A hospital robot charges through two metal contacts at its back. This part holds them on the steel chassis plate and insulates them from it.

- The plate is 6 mm thick and has two 4.5 mm holes, 88 mm apart. Datum: the plate's top, midway between them.
- The contacts are 20 mm across and 18 mm long, with an M5 thread 10 mm deep in the back. Their axes are level, 38 mm above the plate and 25 mm either side of the middle. Their backs bear 6 mm outboard of the line of holes.
- Cables join at the inboard side.
- A steel band passes outboard, with an inside radius of 244.8 mm about a point 224 mm inboard of the holes. Stay inside it; only the contacts pass it, through an opening 85 mm wide and 30 mm high, centred on them.
- The dock presses each contact inboard with up to 20 N. Supply: 25.6 V, 10 A.
- Peroxide vapour, indoors.
- 200 a year.

The part must insulate, stand 40 N at a height of 38 mm, hold screws, and bear peroxide vapour. Acetal does the first three, but peroxide attacks it, and in time it would crack round the screws. Polypropylene does all four, so the block is made of that: I saw a piece 104 × 50 mm from 12 mm sheet and drill it in a jig.

Two 5.5 mm holes run through for the contacts' M5 screws. With 12 mm of thickness, an M5x20 screw reaches 8 mm into the contact's thread. But it also clamps the cable's lug against plastic, which creeps: with the screw alone, the joint would loosen, and heat at 10 A. So a stainless spring washer goes between head and lug, and keeps them pressed together as the plastic gives. With 1.2 mm for the washer and 1 mm for the lug, 5.8 mm of thread still holds. The top at 50 mm leaves 2 mm of plastic above the 20 mm contacts, and 30 mm lies between them.

Two 2.7 mm pilots, 12 mm deep, take 3.5 mm tapping screws from under the plate. The dock's push tips the block about its inboard edge, 6 mm from the screws: 40 × 38 / 6 = 253 N, or 127 N a screw. That is light for a thread 10 mm deep in polypropylene: 127 / (π × 3.5 × 10) = 1.2 MPa of shear. The outer corners lie 236 mm from the band's centre, clear of its 244.8 mm.

The part in FreeCAD (millimetres):

```python
"""Contact block, of polypropylene: peroxide attacks acetal."""

import FreeCAD as App
import Part
from FreeCAD import Vector

SONAR_Z = 114
CHASSIS_Z = 70
CHASSIS_T = 6
CHASSIS_TOP = CHASSIS_Z + CHASSIS_T
CONTACT_PITCH = 50
CONTACT_BLOCK, CONTACT_SCREWS = (104, 12, 50), [(-44, 0), (44, 0)]
CLEAR = {3: 3.4, 4: 4.5, 5: 5.5, 6: 6.6, 8: 9}  # ISO 273 medium
PILOT = {2.9: 2.3, 3.5: 2.7}  # for thread-forming screws in plastics

width, length, height = CONTACT_BLOCK
block = Part.makeBox(width, length, height, Vector(-width / 2, -length / 2, 0))

holes = []
for side in (-1, 1):  # M5x20, with a spring washer between head and lug
    start = Vector(side * CONTACT_PITCH / 2, -length / 2 - 1, SONAR_Z - CHASSIS_TOP)
    holes.append(Part.makeCylinder(CLEAR[5] / 2, length + 2, start, Vector(0, 1, 0)))
for x, y in CONTACT_SCREWS:
    holes.append(Part.makeCylinder(PILOT[3.5] / 2, 12, Vector(x, y, 0)))

result = block.cut(holes)
Part.show(result)
```
